Four ultrasonic sensors watch for the edge of the solar array, two on each brush head. Each looks straight down from in front of the head's beam. Find a way to hold one; 800 a year.

The sensor is 30 × 30 mm and 40 high, weighs 60 g and has four M3 threads in its top, on a 22 mm square. Its top's centre is the datum, level with the beam's top face. That face is 30 wide, from 31 to 61 mm behind the datum, with a T-slot for M5 nuts along its middle, at 46. An 8 mm cable runs along the beam's front and stands out 13 mm from it; it must stay free.

People will grab whatever sticks out there, with up to 100 N. Wet, with full sun.

Sensor top and beam top are level, so a flat plate laid over both does the job, with no fold. It is 40 × 78 mm of 3 mm 5052, laser-cut, tumbled and powder-coated.

Four 3.4 mm holes on the 22 mm square hold the sensor from above. Two 5.5 mm holes, 22 mm apart over the slot, stop the plate from turning. The sensor then hangs 16 mm in front of the beam, 3 clear of the cable.

The plate reaches 18 mm past the sensor's centre, a little beyond the body, so a knock meets the plate first. Pushed down there with 100 N, it bends over the beam's corner, 49 mm away: 4,900 / (40 × 3² / 6) = 82 MPa. Pulled up, it bends at the slot's screws, 64 mm away, where the holes leave 29 mm: 6,400 / (29 × 3² / 6) = 147 MPa. The sheet yields near 190, so it springs back and the sensor still looks straight down.

The part in build123d (millimetres):

```python
"""Sensor bracket. The middle of the sensor's top is the origin."""

from build123d import *

CLEAR = {3: 3.4, 4: 4.5, 5: 5.5, 6: 6.6, 8: 8.5, 10: 10.5}  # clearance holes
BEAM_Y = -87
SENSOR_Y = -133
SENSOR_PITCH = 22
SENSOR_PLATE = (40, 78, 3)
UNDER = (Align.CENTER, Align.CENTER, Align.MAX)
CUT = Mode.SUBTRACT
BOTH = (-1, 1)


def grid(dx, dy, centre=(0, 0)):
    return [(centre[0] + i * dx / 2, centre[1] + j * dy / 2) for i in BOTH for j in BOTH]


def drill(places, d, depth=None):
    """Holes down each place's z axis; through the piece if no depth is given."""
    with Locations(*places):
        Cylinder(d / 2, depth, align=UNDER, mode=CUT) if depth else Hole(d / 2)


def rounded(size, radius, z, height, centre=(0, 0), mode=Mode.ADD):
    with BuildSketch(Plane.XY.offset(z)) as sketch:
        with Locations(centre):
            RectangleRounded(*size[:2], radius)
    extrude(sketch.sketch, height, mode=mode)


with BuildPart() as bracket:
    rounded(SENSOR_PLATE, 4, 0, SENSOR_PLATE[2], (0, SENSOR_PLATE[1] / 2 - 18))
    drill(grid(SENSOR_PITCH, SENSOR_PITCH), CLEAR[3])
    drill([(s * SENSOR_PITCH / 2, BEAM_Y - SENSOR_Y) for s in BOTH], CLEAR[5])

result = bracket.part
```
